This is the first section of an air actuator that curls a finger of a rehabilitation glove. It lies on the back of the hand, between a fixed block and the first band.

Datum: the block's front face y = 0, on the air axis.

- It must push with at least 6 N at 60 kPa over its whole stroke, and survive +70 and -30 kPa.
- Block: front wall 1.7 mm thick with a 12.8 mm hole, hollow behind. An 11.4 mm spigot enters the hole from behind, flush with the front face. The joint must seal, and hold against suction.
- Band: from y = 7 to 14 mm, with a 13.0 mm bore.
- Inside the band it joins the next section, whose end is 11.7 mm outside, 10.7 mm inside and 5.9 mm long.
- The band moves forward by up to 8 mm in use.
- Neighbouring actuators lie 20 mm apart.
- 200,000 a year.

An 8 mm stroke from a 7 mm gap rules out a smooth tube: a 0.5 mm silicone wall would need about 100 N to stretch that far. Four round folds open by 2 mm each instead. With 17 mm crests and 11.7 mm valleys the mean diameter is 13.8 mm, which gives 9 N at 60 kPa (about 7 at full stroke) and leaves 3 mm to the neighbour.

Silicone of 75 Shore A is compression moulded on a ribbed core. The valleys stretch by half as the core comes out, which this rubber allows.

The rear cuff is 12.6 mm outside, so the spigot squeezes it by about a fifth in the block's hole and seals it. A 13.6 mm bead behind the wall holds it against suction. The front mouth is 12.9 mm outside and laps 5.5 mm over the next section for bonding, with a shoulder as a stop. The lap lies in the band, where nothing bends.

CAD program (FreeCAD, mm):

```python
"""Root bellows. The origin is the middle of the folds, on the air axis, 3.5 mm ahead of the block's front face."""

import math
import FreeCAD as App
import Part
from FreeCAD import Vector

PITCH, BAND_L = 14, 7
BELLOWS_D = 17
FOLDS = 4
FOLD_PITCH = 1.75
VALLEY_D, BELLOWS_WALL, CREST_R, VALLEY_R = 11.7, 0.52, 0.68, 0.17
BELLOWS_BORE = VALLEY_D - 2 * BELLOWS_WALL
CUFF_L, LAP_PLAY, MOUTH_D, MOUTH_L, RAMP = 5.9, 0.05, 12.9, 6.6, 0.5  # the cuff, and the mouth that laps over the next cuff
ROOT_CUFF_D, CUFF_BEAD_D, BEAD_L = 12.6, 13.6, 1.5  # the first cuff, in the root block
GLUE = 0.1  # play a side in glued seats
ROOT_WALL = 1.7


def gap(folds):
    """The room between two bands."""
    return PITCH - BAND_L + (folds - FOLDS) * FOLD_PITCH


def outline(corners, y):
    """The straight edges through corners (x, y), moved along the axis by y."""
    return Part.makePolygon([Vector(r, y + dy, 0) for r, dy in corners]).Edges


def half_fold(wall):
    """From a fold's foot toward its crest, in radius and length: three points of the valley's round, and the flank's far end."""
    valley, crest, half = VALLEY_D / 2 + VALLEY_R, BELLOWS_D / 2 - CREST_R, FOLD_PITCH / 2
    slope = math.acos(-(CREST_R + VALLEY_R) / math.hypot(crest - valley, half)) - math.atan2(half, crest - valley)
    rounding = [(valley - (VALLEY_R + wall) * math.cos(a), (VALLEY_R + wall) * math.sin(a) - half) for a in (0, slope / 2, slope)]
    return [*rounding, (crest + (CREST_R - wall) * math.cos(slope), -(CREST_R - wall) * math.sin(slope))]


def fold_edges(wall, folds):
    """One side of the folds' wall, from the first foot to the last; neighbouring folds share one valley round."""
    edges = []
    last = None
    for i in range(folds):
        y = (i - (folds - 1) / 2) * FOLD_PITCH
        up, down = ([Vector(r, y + side * dy, 0) for r, dy in half_fold(wall)] for side in (1, -1))
        if last is None:
            edges.append(Part.Arc(up[0], up[1], up[2]).toShape())
        else:
            edges.append(Part.Arc(last[2], up[0], up[2]).toShape())
        edges.append(Part.LineSegment(up[2], up[3]).toShape())
        edges.append(Part.Arc(up[3], Vector(BELLOWS_D / 2 - wall, y, 0), down[3]).toShape())
        edges.append(Part.LineSegment(down[3], down[2]).toShape())
        last = down
    edges.append(Part.Arc(last[2], last[1], last[0]).toShape())
    return edges


def root_cuff_edges(y):
    """The rear end in the root block: its bead lies behind the front wall, where the inlet locks it."""
    r, bead = ROOT_CUFF_D / 2, -ROOT_WALL - GLUE
    return outline([
        (VALLEY_D / 2, 0), (r, -RAMP), (r, bead), (CUFF_BEAD_D / 2, bead), (CUFF_BEAD_D / 2, bead - BEAD_L), (r - 0.1, -CUFF_L), (BELLOWS_BORE / 2, -CUFF_L), (BELLOWS_BORE / 2, 0),
    ], y)


def mouth_edges(y):
    """A front end, from the last fold's foot: a socket for the next cuff, with a shoulder that stops it."""
    socket, shoulder = VALLEY_D / 2 + LAP_PLAY, BAND_L - CUFF_L
    return outline([
        (VALLEY_D / 2, 0), (MOUTH_D / 2, RAMP), (MOUTH_D / 2, MOUTH_L), (socket, MOUTH_L), (socket, shoulder), (BELLOWS_BORE / 2, shoulder), (BELLOWS_BORE / 2, 0),
    ], y)


folds = FOLDS
rear = root_cuff_edges(-gap(folds) / 2)
front = mouth_edges(gap(folds) / 2)

edges = fold_edges(0, folds) + front + fold_edges(BELLOWS_WALL, folds) + rear
section = Part.Face(Part.Wire(Part.sortEdges(edges)[0]))

result = section.revolve(Vector(0, 0, 0), Vector(0, 1, 0), 360)
Part.show(result)
```
